The top wheel of a small lift's toothed belt needs a support on the robot's aluminium roof plate.

Datum: the plate's top surface, and a vertical mounting plane 1 mm behind the edge of the cut-out through which the belt runs. The wheel turns on an M5 screw square to that plane. Its working height is 32.5 mm, and the belt's middle lies 16 mm ahead of the plane. Two M4 threads in the plate lie 18 mm behind the plane, 9 mm to one side of the wheel's centre and 11 mm to the other.

The belt is endless. To lay it on, the wheel must drop 14 mm; to tension it, rise 3 mm. The two strands together pull down with up to 80 N.

It sits in a dry space. 400 are needed each year.

Support and adjustment fit in one folded angle of 3 mm galvanised steel, laser-cut with its slot.

The upright is 34 mm wide and 45.5 mm high. Its slot is 5.5 mm wide and 22.5 mm long, which lets the M5 screw move from 18.5 to 35.5 mm: 14 down and 3 up from the working height. Above the slot 7 mm of metal remains.

The belt pulls ahead of the upright and tries to tip the bracket forward. The foot therefore runs back 26 mm, with two 4.5 mm holes behind. It tips about the start of the flat, 6 mm behind the face, so the moment there is 80 x 22 = 1,760 N mm, and the stress 1,760 / (34 x 3² / 6) = 35 MPa. That is low for mild steel, so no gusset is needed.

CAD program (CadQuery, mm):

```python
"""Idler bracket."""

import cadquery as cq

PLATE = 3
ROOF_Z, ROOF_T = 888, 5
ROOF_TOP = ROOF_Z + ROOF_T
PULLEY_TEETH = 25
BELT_PITCH = 5
BELT_LENGTH = 1500
PULLEY_Z = 238
IDLER_Z = PULLEY_Z + (BELT_LENGTH - PULLEY_TEETH * BELT_PITCH) / 2
IDLER_SLOT = (14, 3)  # down to lay the belt on, and up to tension it
CLEAR = {3: 3.4, 3.5: 4, 4: 4.5, 5: 5.5, 6: 6.6}  # clearance holes; a hole of a thread's own size is tapped

IDLER_BRACKET_FEET = [(-9, 18), (11, 18)]


def make_idler_bracket():
    """The slot sets the belt's tension."""
    high, (lower, higher) = IDLER_Z - ROOF_TOP, IDLER_SLOT
    top = high + 13
    bracket = (
        cq.Workplane("YZ", origin=(-16, 0, 0))
        .polyline([(0, 0), (26, 0), (26, PLATE), (PLATE, PLATE), (PLATE, top), (0, top)])
        .close()
        .extrude(34)
    )
    # bent at an inside radius of one thickness
    bracket = bracket.edges("|X and <Y and <Z").fillet(2 * PLATE)
    bracket = bracket.edges(cq.selectors.NearestToPointSelector((1, PLATE, PLATE))).fillet(PLATE)

    slot = (
        cq.Workplane("XZ", origin=(0, 0, high + (higher - lower) / 2))
        .slot2D(CLEAR[5] + lower + higher, CLEAR[5], 90)
        .extrude(PLATE, both=True)
    )
    holes = (
        cq.Workplane("XY")
        .pushPoints(IDLER_BRACKET_FEET)
        .circle(CLEAR[4] / 2)
        .extrude(4, both=True)
    )
    return bracket.cut(slot).cut(holes)


result = make_idler_bracket()
```
